Two upright side plates join a fork carriage's rollers to its fork bars. Datum: lower roller centre, y forward, z up.

- Roller axles: 40 mm spigots at z 0 and 375, y 0, welded in; 22 kN each.
- Fork bars: 30 thick, 100 high, back faces at y 220, at z 26 to 126 and 333 to 433. Their outer edges are only 16 thick; from there the back slopes out at 20°.
- Fork hooks slide along the outer 16 mm of both bars, reaching 15 mm behind the back faces.
- Mast cross ties pass at y −60.5.
- At the top of travel a 20 mm square stop, y −60.5 to −40.5, comes down to z 38 and must meet the plate.
- A chain lifts each plate with 10.8 kN near y −9, z 90.

The load is 2,000 kg at y 790, shared by two plates. 600 a year.

Each plate carries half the load's moment: 9.81 kN × 0.79 m = 7.75 kN m. Cut from one flat 20 mm S355 plate, the body between the bars is 258 mm wide. Even if the whole moment crossed it, the stress would be 7.75 × 10⁶ / (20 × 258² / 6) = 35 MPa. The seams to the bars therefore matter more.

So the plate backs each bar over 80 mm, following the sloped face up to 4 mm short of the fork hooks. It also reaches 25 mm round the bar's inner edge, so the weld turns a corner and does not end where the pull is greatest. Beyond the hooks' path the outline falls away in wide radii.

Round the axle holes 18 mm of steel remains. A heel at the lower rear runs to y −57.5, which is 3 mm clear of the cross ties, and its top at z 38 meets the stop squarely. Laser cutting gives the outline; the 40 mm holes are drilled for fit.

The model, in CadQuery:

```python
"""Carriage plate. Here the lower roller's centre is at y -90, z 60, not at the origin."""

import math
import cadquery as cq

FORK_T = 40
FORK_FACE = 200
FORK_LOW = 50
PLATE = 20
MAST_Y = -90
RAIL_D = 121
RAIL_BACK = MAST_Y - RAIL_D / 2
STUB_D = 40
CARRIAGE_ROLLER_ZS = (60, 435)
STUB_LAND, HEEL_Y = 38, RAIL_BACK + 3
BAR_SPAN = 407
BAR_H = 100
BAR_T = 30
LIP = 16
HOOK_ANGLE = 20
BAR_SECTION = [(0, 0), (-LIP, 0), (-BAR_T, (LIP - BAR_T) / math.tan(math.radians(HOOK_ANGLE))), (-BAR_T, -BAR_H), (0, -BAR_H)]
BAR_Y, BAR_Z = FORK_FACE - FORK_T, FORK_LOW - FORK_T + 76
BAR_TOP = BAR_Z + BAR_SPAN
BAR_FREE = LIP + 4
BAR_LEDGE = 25
SIDES = (-1, 1)  # below, above


def tan(degrees):
    return math.tan(math.radians(degrees))


(low, heel), high, back = (CARRIAGE_ROLLER_ZS[0] + s * STUB_LAND for s in SIDES), CARRIAGE_ROLLER_ZS[1] + STUB_LAND, MAST_Y - STUB_LAND
ledge = BAR_LEDGE - BAR_T
seat = [(-55, -43, 40), (-LIP - BAR_FREE * tan(HOOK_ANGLE), -BAR_FREE), *BAR_SECTION[2:4], (ledge, -BAR_H), (ledge, -BAR_H - 15), (-BAR_T, -BAR_H - 50, 30)]
lower, upper = ([(BAR_Y + y, edge + s * z, *r) for y, z, *r in seat] for edge, s in zip((BAR_Z, BAR_TOP), SIDES))

# corners (y, z), or (y, z, radius) where they are rounded
corners = [(HEEL_Y, low, 20), (MAST_Y + 50, low, 30), (20, BAR_Z + 10, 30), *lower, *upper[::-1], (20, high, 60),
           (back, high, 25), (back, heel, 2), (HEEL_Y, heel)]

plate = cq.Workplane("YZ").polyline([c[:2] for c in corners]).close().extrude(PLATE)
for y, z, *r in corners:
    if r:
        plate = plate.edges(cq.NearestToPointSelector((PLATE / 2, y, z))).fillet(r[0])

stubs = (
    cq.Workplane("YZ")
    .pushPoints([(MAST_Y, z) for z in CARRIAGE_ROLLER_ZS])
    .circle(STUB_D / 2)
    .extrude(PLATE)
)

result = plate.cut(stubs)
```
